This housing is the intake and duct of a rescue buoy's water jet. Distances run aft from the hull's 137 mm end face, and 230 mm of length is available. It fits over a spigot of 129 mm diameter, 31 mm long, with 4 mm keyways at 0 and 180 degrees open to 62.5 mm radius in its last 20 mm, and M4 threads at 15 mm, at 60, 120, 240 and 300 degrees. A 122.8 mm support ring lies at 85 to 94 mm, with 4 mm keyways at 0 and 180 degrees open to 59.6 mm radius, and M3 threads at 89.5 mm, at 90 and 270 degrees. The blades of the 116 mm impeller turn between 169 and 185 mm and move 30 litres a second. A vane ring, tapering from 117.2 to 116.8 mm, sits at 207 to 227 mm and needs a stop behind it. Children's fingers must not reach the blades: openings up to 6 mm wide must end 20 mm away. Ashore it may carry 75 N. Sea water and sun; 1,200 a year.

Milling 32 slots in each of 1,200 cones would mean 38,400 cuts a year, so the part is moulded in PA6-GF30. A core drawn from the collar forms the inside, and four side slides form the slots.

There are 32 slots, 7 mm wide outside and 100 mm long. One wall is radial and the other leans to follow its slide, so the throat is 5.1 mm or less. They end at 148 mm, 21 mm ahead of the blades. Their throats add up to about 14,500 mm², so water enters at roughly 30 / 14.5 = 2 m/s. Four wide bars on the axes carry the load past the slots.

The wall is 3 mm. The cone narrows from 137 to 124.6 mm, and the duct has 0.6 degrees of draft, which leaves about 1 mm at the blade tips. Ribs inside the side bars form the keys. An inward lip of 109 mm bore stops the vane ring. Countersinks bury the screw heads.

The part in build123d (millimetres):

```python
"""Jet housing. A station is a distance aft of the buoy's bow tip; the hull's end face is station 770, and z = 0 there."""

import math
from build123d import *

COLLAR_STATION, COLLAR_D = 770, 137
COLLAR_SCREW_STATION, COLLAR_SCREW_ANGLES = 785, (60, 120, 240, 300)
COLLAR_LEAD = 2
CLEAR = {3: 3.4, 4: 4.5, 5: 5.5}
SINK_HEAD, SINK_BELOW = 2.24, 0.2  # ISO 10642: head diameter over thread, and how far the head lies under the face
TAIL_STATION, DUCT_STATION, DUCT_D, HOUSING_WALL = 1000, 920, 124.6, 3
DUCT_DRAFT = 0.6  # the duct averages 124
COLLAR_BORE, COLLAR_END_BORE, COLLAR_DEPTH = 130, 129.4, 37
SLOT_FROM, SLOT_TO, SLOT_W, SLOT_PITCH, SLOT_DRAFT = 818, 918, 7, 10, 2
BAR_ANGLES = range(0, 360, 90)  # wide bars; the mould's four slides draw along them
SLIDE_SPANS = (70, 110, 70, 110)
SLOT_LEANS = {10: 32, 20: 32, 30: 32, 40: 42, 50: 52}  # of a slot's wall, by its angle from the slide's way; the widest throat is 5.1
KEY_ANGLES, KEYWAY_W, KEY_PLAY, KEY_NOSE, KEY_DRAFT = (0, 180), 4, 0.5, 3, 0.5  # ribs inside the side bars clock the housing on the spigot, and the support ring in the housing
COLLAR_KEY, STEADY_KEY = (63, 783, 845), (60.1, 852, 920)  # radius of the crest, stations of nose and run-out
KEY_W = KEYWAY_W - KEY_PLAY
RING_SCREW_ANGLES = (90, 270)
OUTLET_D = 109
RING_FACE = 801
STEADY_STATION, STEADY_T = 855, 9


def tan(angle):
    return math.tan(math.radians(angle))


def radial(radius, angle, z):
    """A place on a round face about the z axis, its own z pointing outward."""
    return Rot(0, 0, angle) * Location((radius, 0, z), (0, 90, 0))


def turned(*points):
    """A solid of revolution about z, from (radius, z) corners."""
    with BuildPart() as body:
        with BuildSketch(Plane.XZ):
            Polygon(*points, align=None)
        revolve(axis=Axis.Z)
    return body.part


def housing_r(station):
    """The outside radius of a jet housing."""
    if station > DUCT_STATION:
        return DUCT_D / 2 - (station - DUCT_STATION) * tan(DUCT_DRAFT)
    return (COLLAR_D + (DUCT_D - COLLAR_D) * (station - COLLAR_STATION) / (DUCT_STATION - COLLAR_STATION)) / 2


STEADY_SCREW_STATION = STEADY_STATION + STEADY_T / 2
HOUSING_SCREWS = [(4, COLLAR_SCREW_STATION, COLLAR_SCREW_ANGLES), (3, STEADY_SCREW_STATION, RING_SCREW_ANGLES)]


def intake_slot(angle):
    """One wall is radial; the other follows the slide that forms it."""
    from_slides = [(angle - bar + 180) % 360 - 180 for bar in BAR_ANGLES]
    off = next(a for a, span in zip(from_slides, SLIDE_SPANS) if abs(a) < span / 2)
    middle, slope = (SLOT_FROM + SLOT_TO) / 2, math.degrees(math.atan2(housing_r(SLOT_FROM) - housing_r(SLOT_TO), SLOT_TO - SLOT_FROM))
    face = Plane(radial(housing_r(middle), angle, middle - COLLAR_STATION) * Rot(0, -slope, 0))
    with BuildPart() as slot:
        for depth in (-0.5, HOUSING_WALL + 0.6):
            lean = depth * tan(SLOT_LEANS[abs(off)])
            with BuildSketch(face.offset(-depth)):
                with Locations((0, math.copysign(1, off) * lean / 2)):
                    SlotOverall(SLOT_TO - SLOT_FROM - lean - 2 * depth * tan(slope + 2 * SLOT_DRAFT), SLOT_W - lean)
        loft(ruled=True)
    return slot.part


def housing_bore():
    """The inside of a housing as (radius, station), from collar to outlet."""
    lip = TAIL_STATION - HOUSING_WALL
    seat = COLLAR_STATION + COLLAR_DEPTH
    return [(COLLAR_BORE / 2 + COLLAR_LEAD, COLLAR_STATION), (COLLAR_BORE / 2, COLLAR_STATION + COLLAR_LEAD), (COLLAR_END_BORE / 2, RING_FACE),
            *((housing_r(s) - HOUSING_WALL, s) for s in (seat, DUCT_STATION, lip)), (OUTLET_D / 2, lip), (OUTLET_D / 2 - 0.2, TAIL_STATION)]


def housing_keys():
    """Ribs with a pointed nose, which run out into the cone."""
    with BuildPart() as keys:
        for crest, nose, end in (COLLAR_KEY, STEADY_KEY):
            for station, wide in ((nose, 1), (nose + KEY_NOSE, KEY_W), (end, KEY_W + 2 * (end - nose) * tan(KEY_DRAFT))):
                inner = crest - (station - nose) * tan(KEY_DRAFT)
                with BuildSketch(Plane.XY.offset(station - COLLAR_STATION)):
                    with Locations((inner, 0)):
                        Rectangle(housing_r(station) - 1 - inner, wide, align=(Align.MIN, Align.CENTER))
            loft(ruled=True)
    return [Rot(0, 0, a) * key for a in KEY_ANGLES for key in keys.solids()]


def housing_moulding():
    outside = [(housing_r(TAIL_STATION - 1) - 1, TAIL_STATION), *((housing_r(s), s) for s in (TAIL_STATION - 1, DUCT_STATION, COLLAR_STATION))]
    with BuildPart() as housing:
        add(turned(*((r, station - COLLAR_STATION) for r, station in housing_bore() + outside)))
        add(housing_keys())
        add([intake_slot(a) for a in range(0, 360, SLOT_PITCH) if a not in BAR_ANGLES], mode=Mode.SUBTRACT)
    return housing.part


with BuildPart() as housing:
    add(housing_moulding())
    for size, station, angles in HOUSING_SCREWS:
        r, mouth = CLEAR[size] / 2, SINK_HEAD * size / 2 + SINK_BELOW
        hole = turned((0, 1), (mouth + 1, 1), (r, r - mouth), (r, -2 * HOUSING_WALL), (0, -2 * HOUSING_WALL))
        with Locations(*[radial(housing_r(station), a, station - COLLAR_STATION) for a in angles]):
            add(hole, mode=Mode.SUBTRACT)

result = housing.part
```
